Two people lift a 58 kg battery box by an opening in each side. Behind each opening we need something that gives the fingers room and keeps them away from the live parts inside. It has to pass IP20's 12 mm test finger.

Heights are from the case's bottom, depths from its front, and distances inward from the inner face of its side sheet. The opening runs from 55 to 135 in depth and from 572 to 602 in height. Its upper edge is a folded grip that stands 4.5 inward and reaches up to 614. The lift, about 285 N a side, bears on that grip, so your part only feels fingers pushing at it. A circuit board begins 37 inward. The cover's fixing strip ends at a depth of 33.5, and the case's back is at 168.5. Indoors, 6,000 a year, and one part must suit both sides.

Fingers have to go in, then up behind the grip, so the pocket is a closed box taller than the opening. Inside it is 62 high, 116 long and 28.5 deep. It starts 3 below the opening and ends 29 above the grip's lower edge, and 24 mm remain between grip and floor for the fingers. Overall it stands 30 inward, which leaves 7 to the circuit board.

It is laser-cut from 1.5 mm DC01, folded to a cup without a drawing die, and powder-coated with the case. The end walls meet the long walls with 0.3 gaps, and reliefs at the floor's corners let the bends form cleanly. The openings they leave are under 4 mm, so a 12 mm test finger cannot enter.

Ears of 14 along the upper and lower edges have 11 of flat for spot welds. The shape is symmetrical, so the same part serves left and right.

The part in CadQuery (millimetres):

```python
"""Handle pocket. Its ears lie on z = 0, against the shell's side; x is upright in the case.
The origin is at a height of 600 and a depth of 105 in the case; y runs along the depth, and z points outward."""

import cadquery as cq

SHEET = 1.5
SEAM = 0.3
RELIEF = 1.5 * SHEET  # at a box's corner, from the inner faces
POCKET_W, POCKET_H, POCKET_D, POCKET_EAR = 116, 62, 30, 14

u, v, floor = POCKET_H / 2, POCKET_W / 2, SHEET - POCKET_D

# floor, side walls and ears; bends have SHEET as inner radius
pocket = (
    cq.Workplane("XZ")
    .moveTo(0, floor)
    .lineTo(u - SHEET, floor)
    .tangentArcPoint((SHEET, SHEET))
    .lineTo(u, -2 * SHEET)
    .tangentArcPoint((2 * SHEET, 2 * SHEET))
    .lineTo(u + POCKET_EAR, 0)
    .lineTo(u + POCKET_EAR, -SHEET)
    .lineTo(u + 2 * SHEET, -SHEET)
    .tangentArcPoint((-SHEET, -SHEET))
    .lineTo(u + SHEET, floor + SHEET)
    .tangentArcPoint((-2 * SHEET, -2 * SHEET))
    .lineTo(0, floor - SHEET)
    .mirrorY()
    .extrude(v - SEAM, both=True)
)
room = (
    cq.Workplane("XY", origin=(0, 0, floor))
    .rarray(1, POCKET_W, 1, 2)
    .box(2 * POCKET_H, 2 * RELIEF, 2 * RELIEF)
)
pocket = pocket.cut(room)  # room for the end walls' bends

end = (
    cq.Workplane("YZ")
    .moveTo(v - RELIEF, floor)
    .lineTo(v - SHEET, floor)
    .tangentArcPoint((SHEET, SHEET))
    .lineTo(v, 0)
    .lineTo(v + SHEET, 0)
    .lineTo(v + SHEET, floor + SHEET)
    .tangentArcPoint((-2 * SHEET, -2 * SHEET))
    .lineTo(v - RELIEF, floor - SHEET)
    .close()
    .extrude(u - SEAM, both=True)
)
pocket = pocket.union(end).union(end.mirror("XZ"))

corners = (
    cq.Workplane("XY", origin=(0, 0, floor))
    .rarray(POCKET_H, POCKET_W, 2, 2)
    .box(2 * RELIEF, 2 * RELIEF, 2 * RELIEF)
)
result = pocket.cut(corners)
```
